Robot link between roll reducer and wrist. Datum: roll axis y, rear face y = 0, z up.

- Rear: reducer spigot 86; 12 M4 on 102.
- Bend axis (x) at y = 487. Left, seat x = -55: reducer spigot 66, 12 M3 on 74. Right, x = 55: bearing cap spigot 73, 6 M3 on 80.
- Between: wrist 82 wide, radius 48, snout 76 across, swings ±115°.
- Motor, 60 square, 115 long, across at y = 337, put in from the left; plate on M5 at y 305, 321, z ±39.
- Side covers at x ±64: 116 wide, end arcs about y 302, 483; M4 at y 250, 536.5 (z 0), and 340, 462 (z ±51.5).
- Top: fitting plate 76 x 62, y 340, z 61, M4 at ±32, ±25; feeder M6 at x ±29, y 93, z 62.
- Six lines inside; M4 at x 55: y 394, z ±38; y 436, z ±18.

Bending 412 N m; keep it light. 300 yearly.

A tube that opens into a fork, with rooms for motor and belt, is a shape for casting. Sand casting suits 300 a year, and A356, heat treated to T6, keeps the weight down.

The tube is 110 mm across with a wall of 5.5. Its section modulus is about 45,000 mm³, so 412 N m gives 9 MPa. A collar of 140 mm at the rear takes the reducer's screws, and a 14 mm blend joins tube and fork.

The fork's gap is 86 mm, 2 mm clear of the wrist on each side. Its root lies 74 mm behind the bend axis, so the snout still clears the root's upper edge by about 5 mm at 115°.

Each cheek has a bay, sunk 9 mm below the cover's seat, where reducer and cap are mounted. The left window, 68 mm square, is milled so that the motor slides in; the right one stays as cast. The cheeks' seats, bores and top pads carry 3 mm of stock.

The model, in CadQuery:

```python
"""Forearm. Its rear face is at y = 178 here, so each y is 178 more than in the brief. J4 is the roll axis, J5 the bend axis, and J6 the tool flange's."""

import math
import cadquery as cq

FOREARM = 665
STOCK = 3  # left on the faces of a casting that are machined
DRAFT = 1.2
BLEND = 3  # at the roots of cast pads and bosses
PITCH = {3: 0.5, 4: 0.7, 5: 0.8, 6: 1, 8: 1.25, 10: 1.5, 12: 1.75, 16: 2}


def slope(angle):
    return math.tan(math.radians(angle))


def outline(corners):
    """A sketch through corners (u, v), or (u, v, radius) where one is rounded."""
    points = [corner[:2] for corner in corners]
    sketch = cq.Sketch().polygon([*points, points[0]])
    for u, v, *radius in corners:
        if radius:
            sketch = sketch.reset().vertices(cq.selectors.NearestToPointSelector((u, v, 0))).fillet(radius[0])
    return sketch.reset()


def spun(corners, plane="ZY", origin=(0, 0, 0)):
    """Corners (radius, height) revolved about the workplane's y axis."""
    return cq.Workplane(plane, origin=origin).placeSketch(outline(corners)).revolve(360, (0, 0, 0), (0, 1, 0))


def seat(d, floor, mouth, plane="ZY", origin=(0, 0, 0), lead=0.5):
    """A round cut from its floor to its mouth, with its lead-in."""
    r, neck = d / 2, mouth - math.copysign(lead, mouth - floor)
    return spun([(0, floor), (r, floor), (r, neck), (r + lead, mouth), (0, mouth)], plane, origin)


def tapped(mouths, size, length, through=False):
    """Holes down from the points of a workplane. They stand at the major diameter for the length of the thread."""
    holes = mouths.circle(size / 2).extrude(-length)
    if not through:
        core = size - PITCH[size]
        holes = holes.union(mouths.circle(core / 2).extrude(-length - 3 * PITCH[size]))
    return holes


J4_FACE_Y = 178
PLATE_SLOTS = (39, (-32, -16))

# strain wave reducers: the screws of their flanges (count, circle, size) and their pilots
SHF25_SCREWS, SHF25_PILOT_D = (12, 102, 4), 86  # hollow, at J4
SHG17_SCREWS, SHG17_PILOT_D = (12, 74, 3), 66  # with an input shaft, at J5
SMALL_PILOT = 3


def pad(size, y, root, top):
    """A pad drafted both ways from the parting at x = 0."""
    half, reach, lean = size[0] / 2, size[1] / 2, size[0] / 2 * slope(DRAFT)
    right = [(half, y - reach, 3), (half, y + reach, 3)]
    corners = [(0, y - reach - lean), *right, (0, y + reach + lean), *((-u, v, r) for u, v, r in right[::-1])]
    return cq.Workplane("XY", origin=(0, 0, root)).placeSketch(outline(corners)).extrude(top - root)


TUBE_R, TUBE_WALL, COLLAR_R, COLLAR_Y, FORK_BLEND = 55, 5.5, 70, (200, 224), 14
FORK_R, FORK_Y, FORK_X, FORK_GAP, FORK_ROOT = 58, (480, FOREARM - 4), 64, 43, FOREARM - 74
BAY_X, BAY_R, BAY_Y = 55, 46, (FORK_Y[0], FOREARM - 1)  # the sunk bays under the side covers
J5_CENTRES, WINDOW = 150, 68
J5_MOTOR_Y = FOREARM - J5_CENTRES
CAP_PILOT_D = 73
CAP_SCREWS = (6, 80)
SIDE_SCREWS = [(FORK_Y[0] - 52, 0), *((y, s * 51.5) for y in (518, 640) for s in (-1, 1)), (FORK_Y[1] + 53.5, 0)]
DECK = (76, 62)
DECK_Y = 518
DECK_Z = 61
DECK_SCREWS = (32, 25)
DECK_HOLE = (52, 36)
FEEDER_PAD, FEEDER_PAD_Y, FEEDER_PAD_Z = (76, 18), 271, 62


def stadium(workplane, ends, radius):
    return workplane.slot2D(ends[1] - ends[0] + 2 * radius, 2 * radius)


def fork_cove():
    """The blend between tube and fork; its toes lie just under their skins."""
    tube = cq.Workplane("ZX", origin=(0, FORK_Y[0] - 100, 0)).circle(TUBE_R - 0.3).extrude(100)
    fork = cq.Workplane("YZ", origin=(-100, FORK_Y[0], 0)).circle(FORK_R - 0.3).extrude(200)
    return tube.union(fork).edges("not(%LINE or %CIRCLE)").fillet(FORK_BLEND)


def forearm_fork():
    middle = sum(FORK_Y) / 2
    cheek = stadium(cq.Workplane("YZ", origin=(0, middle, 0)), FORK_Y, FORK_R + 1.4)
    cheek = stadium(cheek.workplane(offset=FORK_X + STOCK), FORK_Y, FORK_R).loft()
    faced = cq.Workplane("XY", origin=(0, middle, 0)).box(2 * FORK_X, 400, 140)
    return cheek.mirror("YZ", union=True).union(fork_cove()).intersect(faced)


def at_feeder_root(edge):
    p = edge.positionAt(0.5)
    return abs(p.y - FEEDER_PAD_Y) < FEEDER_PAD[1] and abs(math.hypot(p.x, p.z) - TUBE_R) < 0.1


def forearm_skin():
    flare = [(TUBE_R, 74, 80), (FORK_R - 0.5, 51), (FORK_R - 0.5, 0), (0, 0)]
    collar = [(COLLAR_R, J4_FACE_Y - STOCK), (COLLAR_R - 1.5, COLLAR_Y[0], 10), (TUBE_R, COLLAR_Y[1], 20)]
    tube = spun([(0, J4_FACE_Y - STOCK), *collar, *((r, FORK_Y[0] - back, *blend) for r, back, *blend in flare)])
    tube = tube.union(pad(FEEDER_PAD, FEEDER_PAD_Y, 25, FEEDER_PAD_Z)).edges().filter(at_feeder_root).fillet(BLEND)
    return tube.union(forearm_fork()).union(pad(DECK, DECK_Y, FORK_R - 6, DECK_Z))


def forearm_bore():
    inside, bore, rear = TUBE_R - TUBE_WALL, SHF25_PILOT_D / 2 - STOCK, FORK_Y[0] - 38
    return spun([(0, J4_FACE_Y - 12), (bore, J4_FACE_Y - 12), (bore, COLLAR_Y[0] - 2, 4), (inside, COLLAR_Y[0] + 8, 8), (inside, rear - 3, 8), (36, rear + 22), (0, rear + 22)])


def forearm_room():
    rear, front = FORK_Y[0] - 38, FORK_ROOT - 7
    room = (
        cq.Workplane("XY", origin=(0, (rear + front) / 2, 0))
        .box(2 * (BAY_X - 8), front - rear, 2 * (FORK_R - 7))
        .edges("|X and <Y")
        .fillet(44)
    )
    # the bosses of the deck's screws run on to the cheeks, which feed them
    bosses = (
        cq.Workplane("XY", origin=(0, DECK_Y, DECK_Z - 15))
        .rarray(2 * BAY_X, 2 * DECK_SCREWS[1], 2, 2)
        .slot2D(2 * (BAY_X - DECK_SCREWS[0]) + 12, 12)
        .extrude(12, taper=-2)
    )
    return room.cut(bosses)


# the casting's openings
windows = cq.Workplane("XY", origin=(0, J5_MOTOR_Y, 0)).box(2 * (FORK_X + 10), WINDOW, WINDOW).edges("|X").fillet(8)
deck_hole = cq.Workplane("XY", origin=(0, DECK_Y, 40)).rect(*DECK_HOLE).extrude(DECK_Z + 12 - 40).edges("|Z").fillet(10)
gap = (
    cq.Workplane("XY", origin=(0, (FORK_ROOT + FOREARM + 90) / 2, 0))
    .box(2 * FORK_GAP, FOREARM + 90 - FORK_ROOT, 2 * (FORK_R + 10))
    .edges("|Z and <Y")
    .fillet(5)
)
forearm = forearm_skin().cut(forearm_bore()).cut(forearm_room()).cut(windows).cut(deck_hole).cut(gap)

# the bays and the screws of the side covers
bay = stadium(cq.Workplane("YZ", origin=(BAY_X, sum(BAY_Y) / 2, 0)), BAY_Y, BAY_R).extrude(20)
side_threads = tapped(cq.Workplane("YZ", origin=(FORK_X, 0, 0)).pushPoints(SIDE_SCREWS), 4, 9.5)
for tool in (bay, side_threads):
    forearm = forearm.cut(tool).cut(tool.mirror("YZ"))

# J4's end
rear_face = cq.Workplane("XZ", origin=(0, J4_FACE_Y, 0))
forearm = (
    forearm.cut(rear_face.circle(COLLAR_R + 3).extrude(STOCK))
    .cut(seat(SHF25_PILOT_D, J4_FACE_Y + SMALL_PILOT + 1, J4_FACE_Y))
    .cut(tapped(rear_face.polarArray(SHF25_SCREWS[1] / 2, 0, 360, SHF25_SCREWS[0]), SHF25_SCREWS[2], 12))
)

# J5's bores, with the reducer on the left and the cap on the right
left = cq.Workplane("ZY", origin=(-BAY_X, FOREARM, 0))
right = cq.Workplane("YZ", origin=(BAY_X, FOREARM, 0))
forearm = (
    forearm.cut(seat(SHG17_PILOT_D, 1 - FORK_GAP, -BAY_X, "ZX", (0, FOREARM, 0)))
    .cut(seat(CAP_PILOT_D, FORK_GAP - 1, BAY_X, "ZX", (0, FOREARM, 0)))
    .cut(tapped(left.polarArray(SHG17_SCREWS[1] / 2, 0, 360, SHG17_SCREWS[0]), SHG17_SCREWS[2], 8.5))
    .cut(tapped(right.polarArray(CAP_SCREWS[1] / 2, 0, 360, CAP_SCREWS[0]), 3, 8.5))
)

j5_plate = cq.Workplane("ZY", origin=(-BAY_X, J5_MOTOR_Y, 0)).pushPoints([(s * PLATE_SLOTS[0], v) for s in (-1, 1) for v in PLATE_SLOTS[1]])
deck = cq.Workplane("XY", origin=(0, DECK_Y, DECK_Z)).rarray(2 * DECK_SCREWS[0], 2 * DECK_SCREWS[1], 2, 2)
feeder = cq.Workplane("XY", origin=(0, FEEDER_PAD_Y, FEEDER_PAD_Z)).pushPoints([(-29, 0), (29, 0)])
clips = cq.Workplane("YZ", origin=(BAY_X, FORK_ROOT - 19, 0)).pushPoints([(0, 38), (0, -38)])  # hold the leads of J5 and J6
coil = cq.Workplane("YZ", origin=(BAY_X, FOREARM - 51, 0)).pushPoints([(0, 18), (0, -18)])
blank = cq.Workplane("XY", origin=(-37, 576, FORK_R - 1))
forearm = (
    forearm.cut(tapped(j5_plate, 5, 8, True))
    .cut(tapped(deck, 4, 8.5))
    .cut(tapped(feeder, 6, 9))
    .cut(tapped(clips, 4, 8, True))
    .cut(tapped(coil, 4, 8))
    .cut(blank.circle(6).extrude(3))
    .cut(tapped(blank, 6, 6, True))
)

# notches in the rims of the link; at an axis's zero each lines up with its neighbour's
collar_mark = cq.Workplane("XZ", origin=(-COLLAR_R, J4_FACE_Y, 0)).circle(1.5).extrude(-5)
fork_mark = cq.Workplane("XY", origin=(FORK_GAP, FOREARM, FORK_R + 1)).circle(1.5).extrude(-11)

result = forearm.cut(collar_mark).cut(fork_mark)
```
